In a shake table the stage rests on four spacers and is also screwed to the bracket of its ball nut. Small errors in height leave a gap over the bracket, and this part fills it.

- The gap is 0.2 to 0.8 mm, different on each table, and must be filled to within 0.05 mm.
- The bracket's top is 76.2 mm wide and 41.3 mm long.
- Two M6 screws, 58 mm apart, and a 6 mm dowel midway between them pass through. Their line is 19.4 mm from the front edge and 21.9 mm from the rear.
- The screws clamp with 16 kN together. An emergency stop adds a 294 N m tilting moment, which bears on the rear edge.
- The fitter picks the part during assembly, without machining.

A gap that differs from table to table calls for a choice of thicknesses, not one size. The same outline is laser-cut from 304 sheet of 0.2 to 0.8 mm in steps of 0.05 mm; 0.5 mm is the middle size. Stainless sheet needs no coating, which would alter its thickness.

The shim covers the whole top of the bracket. Washers round the screws would be simpler, but the tilting moment is held by the rear edge, and they would move that support inward. Over the full face the clamping pressure is only about 5 MPa.

All three holes are 6.6 mm. The dowel thus passes freely and places the stage, not the shim. Corners have a 1 mm radius, so the thin sheet is safer to handle.

The model, in CadQuery:

```python
"""Bracket shim."""

import cadquery as cq

EDGE = 0.5
CLEAR = {3: 3.4, 4: 4.5, 5: 5.5, 6: 6.6}
BRACKET_Y = -110
BRACKET_W = 76.2
BRACKET_T = 25.4
BRACKET_HOLES = 58
BRACKET_FACE = BRACKET_Y - 3.5
BRACKET_BACK = BRACKET_FACE + BRACKET_T
HEAD_L = 41.3
HEEL = BRACKET_BACK - BRACKET_Y
SHIM_T = 0.5  # picked from 0.2 to 0.8 in steps of 0.05, to suit the height of the spacers

shim = (
    cq.Workplane("XY")
    .center(0, HEEL - HEAD_L / 2)
    .rect(BRACKET_W, HEAD_L)
    .extrude(SHIM_T)
    .edges("|Z")
    .fillet(2 * EDGE)
)

holes = (
    cq.Workplane("XY")
    .pushPoints([(-BRACKET_HOLES / 2, 0), (0, 0), (BRACKET_HOLES / 2, 0)])
    .circle(CLEAR[6] / 2)
    .extrude(SHIM_T)
)

result = shim.cut(holes)
```
